Guard mesh has to be held flat against a machine's steel posts, and people brush past it. Four of these holders are needed a year.

All heights are from the floor.

- The mesh runs from 593 to 1,943 mm. It has 1.6 mm wires at 25 mm pitch in both directions, and lies on the post's outer face, which is 76.2 mm wide.
- The post has M6 threads on its centre line at 630, 930, 1,430, 1,680 and 1,905 mm.
- The nearest upright wires pass 12.5 mm to either side of that line. On one of the four posts the mesh sits 1.1 mm off, and they pass at 11.4 and 13.6 mm.
- The mesh must be held over its whole height, also between the screws, and come off only with tools.

One flat strip does the job: S235 plate, 38.1 mm wide, 6.35 mm thick and 1,350 mm long, the full height of the mesh. It's laser-cut, so outline and holes come from one operation.

The width follows from the wires. The outer sides of the nearest pair are 26.6 mm apart, so 38.1 mm covers both with nearly 6 mm to spare on each side. On the post where the mesh sits 1.1 mm off, 4.6 mm is left on the tighter side. The screws pass through open cells, and no wire has to be cut.

The longest gap between screws is 500 mm, and the strip has to press there too. A 3 mm strip would be about nine times as limber.

The five holes are 7 mm for M6, at 38, 263, 513, 1,013 and 1,313 mm from the top. The corners have a 3 mm radius, and the outline gets a 0.5 mm chamfer on both faces, because people touch it.

The part in CadQuery (millimetres):

```python
"""Long clamp strip. Y points up, and y = 0 is the top edge, 1,943 mm above the floor."""

import cadquery as cq

P6 = 6.35
SMALL_TUBE = 38.1
EDGE_BREAK = 0.5  # on the cut edges that a hand meets
MESH_TOP = 1943
MESH_LOW = 593
MESH_SCREWS_Z = (630, 930, 1430, 1680, 1905)


def clamp_strip(bottom, heights):
    return (
        cq.Workplane("XY", origin=(0, bottom - MESH_TOP, 0))
        .box(SMALL_TUBE, MESH_TOP - bottom, P6, centered=(True, False, False))
        .edges("|Z")
        .fillet(3)
        .faces("|Z")
        .edges()
        .chamfer(EDGE_BREAK)
        .faces(">Z")
        .workplane(origin=(0, 0, 0))
        .pushPoints([(0, z - MESH_TOP) for z in heights])
        .hole(7)
    )


result = clamp_strip(MESH_LOW, MESH_SCREWS_Z)
```
